A cleaning robot sweeps dirt out of corners with a small rotating brush under its front edge. Design its body, which holds bought nylon tufts.

Datum: the brush's axis and the floor.
- Drive: a 6 mm square shaft from 22 mm down to 17 mm above the floor, with a 9 mm shoulder above it. One 2.2 mm screw from below holds the brush.
- A felt washer, 16 mm across with a 9 mm bore, fills the space from 22 to 25 mm and must be touched all round, to keep hair off the shaft.
- The bristles sweep the floor out to 85 mm. Each tuft begins 31 mm out, at a height of 8.4 mm, where it is 3.2 × 2 mm.
- The robot's underside is a cone: 18 mm radius at 25 mm up, 31 mm at 12 mm up. Toward the robot's middle a cover hangs lower, 10 mm up; its edge comes within 34 mm of the axis.
- 160 rpm; 0.03 N m, 0.1 N m when caught on a cable or chair leg.
- 60,000 a year.

The arms hit chair legs all day, so they should bend and come back. TPU does that, and it can be shot straight over the tufts, which saves gluing or stapling them.

Three arms leave gaps for hair and cables to fall out. Each is 6 mm wide and about 4 mm thick, and slopes from the hub down to 36 mm out, about 1.5 mm under the cone's foot and 0.6 mm under the cover's edge, on which it rubs if a thick carpet lifts it. There it grips 5 mm of its tuft. If one arm takes the whole 0.1 N m at its tip, 1.18 N × 74 mm bends its root with 87/25 = 3.5 MPa.

The hub is 22 mm across at its widest. A 12 mm boss round the square socket meets the felt, and a ring-shaped recess round it keeps the section thin. The socket is 5 mm deep, with 2 mm left under it for the screw's head, which is sunk from below. The parting line follows the slope of the arms.

The part in build123d (millimetres):

```python
"""Side brush."""

from build123d import *

DRAFT = 0.6
LARGE, SMALL = 2.9, 2.2  # thread-forming screws
CLEAR = {LARGE: 3.2, SMALL: 2.5}
BRUSH_ARMS = 3
BRUSH_REACH = 85
BRUSH_ARM = ((8, 17.5), (22, 12.5), (36, 6.2))  # middle line: radius, height
TUFT = ((31, 8.4, 3.2, 2.0), (37, 5.7, 3.6, 2.4), (46, 2.8, 5, 2.2), (58, 1.2, 8.5, 1.7), (72, 0.8, 13, 1.3), (BRUSH_REACH, 0.7, 17, 1.1))  # radius, height, width, thickness
SQUARE = 6
HUB_TOP = 22


def disc(d, at=(0, 0)):
    with BuildSketch() as sketch:
        with Locations(at):
            Circle(d / 2)
    return sketch.sketch


def rect(x0, x1, y0, y1, radius=0, grow=0):
    with BuildSketch() as sketch:
        with Locations(((x0 + x1) / 2, (y0 + y1) / 2)):
            size = abs(x1 - x0) + 2 * grow, abs(y1 - y0) + 2 * grow
            RectangleRounded(*size, radius) if radius else Rectangle(*size)
    return sketch.sketch


def centred(length, width, at=(0, 0), radius=0):
    return rect(at[0] - length / 2, at[0] + length / 2, at[1] - width / 2, at[1] + width / 2, radius)


def outline(*corners, radius=0):
    anticlockwise = sum(a[0] * b[1] - a[1] * b[0] for a, b in zip(corners, corners[1:] + corners[:1])) > 0
    with BuildSketch() as sketch:
        Polygon(*(corners if anticlockwise else corners[::-1]), align=None)
        if radius:
            fillet(sketch.vertices(), radius)
    return sketch.sketch


def drafted(sketch, z0, z1, draft=DRAFT, on=Plane.XY):
    """The sketch extruded from z0 to z1 of a plane. It has its size at z0, and narrows by the draft."""
    bodies = []
    for face in sketch.faces():
        body = Solid.extrude(face, (0, 0, z1 - z0))
        if draft:
            flanks = [f for f in body.faces() if abs(f.normal_at().Z) < 0.5]
            body = body.draft(flanks, Plane.XY, draft if z1 > z0 else -draft)
        bodies.append(on.location * Pos(0, 0, z0) * body)
    return bodies[0] if len(bodies) == 1 else Part(bodies)


def turned(*profile, at=(0, 0)):
    """A profile (radius, z) revolved about an upright axis."""
    return Pos(*at) * Solid.revolve((Plane.XZ * outline(*profile)).face(), 360, Axis.Z)


def pad(sketch, z0, z1, draft=DRAFT, on=Plane.XY):
    add(drafted(sketch, z0, z1, draft, on))


def pocket(sketch, z0, z1, draft=DRAFT, on=Plane.XY):
    add(drafted(sketch, z0, z1, draft, on), mode=Mode.SUBTRACT)


def remove(*bodies):
    add(list(bodies), mode=Mode.SUBTRACT)


def holes(spots, d, z0, z1, draft=0):
    with Locations(*spots):
        pocket(disc(d), z0, z1, draft)


ALONG_Y = Plane(origin=(0, 0, 0), x_dir=(-1, 0, 0), z_dir=(0, 1, 0))  # sketch in (-x, z), extruded along y
ORIGIN = [(0, 0)]


def make_bristle_tuft():
    with BuildPart() as tuft:
        for radius, z, width, thickness in TUFT:
            with BuildSketch(Plane.YZ.offset(radius)):
                with Locations((0, z)):
                    RectangleRounded(width, thickness, 0.4 * thickness)
        loft()
    return tuft.part


with BuildPart() as brush:
    add(turned((0, 13), (8, 13), (11, 16.5), (10.8, HUB_TOP), (0, HUB_TOP)))
    arm = outline(*((-r, z + 2.1) for r, z in BRUSH_ARM), *((-r, z - 2.1) for r, z in BRUSH_ARM[::-1]))
    with PolarLocations(0, BRUSH_ARMS):
        pad(arm, -3, 3, 0, ALONG_Y)
    pocket(disc(18) - disc(12), HUB_TOP, 17, 2)  # coring, square socket and screw seat
    pocket(centred(SQUARE, SQUARE), HUB_TOP, 17, 0)
    holes(ORIGIN, CLEAR[SMALL], 13, 17)
    holes(ORIGIN, 5, 13, 15)
    with PolarLocations(0, BRUSH_ARMS):
        remove(make_bristle_tuft())

result = brush.part
```
